Warm air from a chiller's 1,100 m³/h fan leaves partly through this guard, which must stop a 12 mm finger, be earthed through its fixings and come off for service. Seen from behind, with x from the centre and z from the ground, it covers an opening in the flat rear frame that is 332 mm wide from z 73 to 416 and 228 mm wide from there to z 596, and the frame has M4 threads at x ±108.5, z 606.5; x ±127, z 424.5; and x ±176.3, z 337.5 and 110. A drain valve and its handle stand through it within x 92 to 123 and z 150 to 192, with no live or moving part in finger's reach; it has room between x ±191.5 and above z 56.5, but only between x ±132 above z 465, where the breaker and mains inlet are, and 1,500 are needed yearly.

The guard needs as much open area as a finger-safe hole allows. Square holes of 7.8 mm measure 11 mm across their corners, so a 12 mm finger can't enter. On a 10.36 mm pitch they leave webs of 2.56 mm.

There are 1,324 holes, which open 1,324 × 7.8² = 80,600 mm². Even if all 1,100 m³/h left here, the air would pass at 0.306 / 0.0806 = 3.8 m/s.

The part is a flat 1.2 mm sheet of DC01 steel, punched with cluster tools and powder-coated. It lies on a flat frame, so it needs no bends. Its outline is an inverted T, 381 mm wide below and 248 mm above, which keeps it clear of the breaker and inlet.

A rounded window, 54 × 68 mm, passes over the drain valve and handle, so the grille comes off without undoing them. The mesh is left blank beside it. Eight 5 mm holes take the screws, whose toothed washers bite through the paint to earth the sheet.

The model, in CadQuery:

```python
"""Rear grille."""

import cadquery as cq

BOTH = (1, -1)
SKIN = 1.2
FRAME_HALF = 190.5
TAB_X = 108.5
MESH, MESH_PITCH, MESH_Z = 7.8, 10.36, 78.3  # square holes of the rear grille; middle of the lowest row
MESH_LOW, MESH_HIGH, MESH_BLANK = (31, 33), (21, 17), (8, range(7, 14))  # columns and rows; those left blank round the drain
GRILLE_LO, GRILLE_SHOULDER, GRILLE_HI, GRILLE_NECK = 58.3, 431, 612, 124
DRAIN_WINDOW, DRAIN_WINDOW_AT = (54, 68, 19), (106.4, 182.6)


def mirrored(points):
    return [(-a, b) for a, b in points[::-1]] + points


def rounded(points, radius):
    """The closed outline through points (x, z), its corners rounded."""
    wire = cq.Wire.makePolygon([cq.Vector(x, 0, z) for x, z in points], close=True)
    return wire.fillet2D(radius, wire.Vertices())


GRILLE_SCREWS = [(s * x, z) for x, z in ((TAB_X, 606.5), (127, 424.5), (176.3, 337.5), (176.3, 110)) for s in BOTH]
MESH_CELLS = [(c, r) for r in range(MESH_LOW[1] + MESH_HIGH[1]) for half in [(MESH_LOW if r < MESH_LOW[1] else MESH_HIGH)[0] // 2]
              for c in range(-half, half + 1) if not (r in MESH_BLANK[1] and c >= MESH_BLANK[0])]

outline = rounded(
    mirrored([(FRAME_HALF, GRILLE_LO), (FRAME_HALF, GRILLE_SHOULDER), (GRILLE_NECK, GRILLE_SHOULDER), (GRILLE_NECK, GRILLE_HI)]), 3
)
width, height, radius = DRAIN_WINDOW
x, z = DRAIN_WINDOW_AT
window = rounded([(x + a * width / 2, z + b * height / 2) for a, b in ((-1, -1), (1, -1), (1, 1), (-1, 1))], radius)

result = (
    cq.Workplane("XZ")
    .add(outline)
    .add(window)
    .toPending()
    .pushPoints(GRILLE_SCREWS)
    .circle(2.5)
    .pushPoints([(c * MESH_PITCH, MESH_Z + r * MESH_PITCH) for c, r in MESH_CELLS])
    .rect(MESH, MESH)
    .extrude(-SKIN, clean=False)
)
```
